150 of these are needed a year, as the long member between a palletizing robot's shoulder and elbow. Datum: the end of the shoulder flange's neck, z toward the elbow.

- Shoulder flange, aluminium: neck 194 mm outside, its end bevelled by 30° from a radius of 88.5 mm; a hub of 174.9 mm reaches 12 mm further. The joint is permanent.
- Elbow housing: a spigot of 178.84 mm, 40 mm long, whose shoulder lies at z 621. It has eight radial M8 threads at z 601, the first at 22.5°, for countersunk screws.
- Moment: 4,000 N m at the shoulder end, falling to about 2,400 N m at the elbow end. Moving cartons swings it by 3,000 N m at the shoulder end, for 7.2 million cycles.
- The arm's own weight loads the shoulder drive, so keep it light.
- Cables run inside; a hose is strapped outside.

Low weight and bending from any side call for a round aluminium tube: extruded 6061-T6, 194 × 10 mm, 621 mm long. The worst moment gives 4,000 N m / 242 cm³ = 16.5 MPa at the shoulder end, where the bore is turned to 175 mm. That is little for the metal, but the weld there sets the wall: the cartons' swing is 3,000 N m / 242 cm³ = 12.4 MPa, and such a weld (IIW FAT 25) bears 25 × (2 / 7.2)^(1/3) = 16 MPa for 7.2 million cycles. The tube weighs 9.5 kg.

Extruded bores are not true enough for either neighbour, so both ends are turned. At the shoulder the bore grows from 174 to 175 mm to fit the hub, and the end gets a 30° bevel with a 1 mm land, which forms a V for a full-depth weld.

At the elbow it is bored to 179 mm over 42 mm, 2 mm more than the spigot needs. Epoxy fills the 0.16 mm of play. The wall there is 7.5 mm; the countersinks go about 5 mm deep and leave 2.5 mm.

The radial holes are drilled in a jig after welding, so that they align with the flange.

CAD program (CadQuery, mm):

```python
"""Upper arm tube."""

import math
import cadquery as cq

CLEAR = {3: 3.4, 4: 4.5, 5: 5.5, 6: 6.6, 8: 9, 10: 11, 16: 17.5}
LEAD_IN = 0.6
UPPER_ARM = 980
SHOULDER_REACH, ELBOW_REACH = 182, 143


class UPPER:
    """A named set of sizes."""

    d = 194
    wall = 10
    fit = 179
    lap = 40
    screw = (8, 20)
    flange = (260, 20)
    length = UPPER_ARM - SHOULDER_REACH - flange[1] - ELBOW_REACH


RADIAL_SCREWS = 8
SUNK = 0.5
NECK_L = 14
LINK_HUB = 12
WELD_BEVEL = 30
WELD_LAND = 1


def weld_seat(link):
    """The tube's bore at the weld, turned true."""
    return link.d - 2 * link.wall + 1


def weld_bevel(link):
    """The radius at which the groove's flanks begin, and how far each falls back."""
    root = weld_seat(link) / 2 + WELD_LAND
    return root, round((link.d / 2 - root) * math.tan(math.radians(WELD_BEVEL)), 1)


def link_tube_profile(link):
    """z = 0 is the flange's back, where its neck begins: 14 mm before the brief's datum, so heights here are 14 mm more."""
    r, fit, seat, bore, end = link.d / 2, link.fit / 2, weld_seat(link) / 2, link.d / 2 - link.wall, link.length
    root, back = weld_bevel(link)
    return [
        (seat, NECK_L + LEAD_IN / 2),
        (seat + LEAD_IN / 2, NECK_L),
        (root, NECK_L),
        (r, NECK_L + back),
        (r, end),
        (fit + LEAD_IN, end),
        (fit, end - LEAD_IN),
        (fit, end - link.lap - 2),
        (bore, end - link.lap - 2),
        (bore, NECK_L + LINK_HUB + 3),
        (seat, NECK_L + LINK_HUB + 1),
    ]


def radial_hole(link):
    """A countersunk screw hole along +x, at the far end of a link tube."""
    d = link.screw[0]
    r, z = link.d / 2, link.length - link.lap / 2
    hole, sink = CLEAR[d] / 2, (2.24 * d + 2 * SUNK) / 2
    depth = link.wall + 1
    over = 1  # the countersink's cone runs on past the tube's skin
    return (
        cq.Workplane("XZ")
        .polyline([
            (r + over, z),
            (r + over, z + sink + over),
            (r - (sink - hole), z + hole),
            (r - depth, z + hole),
            (r - depth, z),
        ])
        .close()
        .revolve(360, (0, z), (1, z))
    )


link = UPPER

tube = cq.Workplane("XZ").polyline(link_tube_profile(link)).close().revolve(360, (0, 0), (0, 1))

hole = radial_hole(link)
for k in range(RADIAL_SCREWS):
    tube = tube.cut(hole.rotate((0, 0, 0), (0, 0, 1), 360 * (k + 0.5) / RADIAL_SCREWS))

result = tube
```
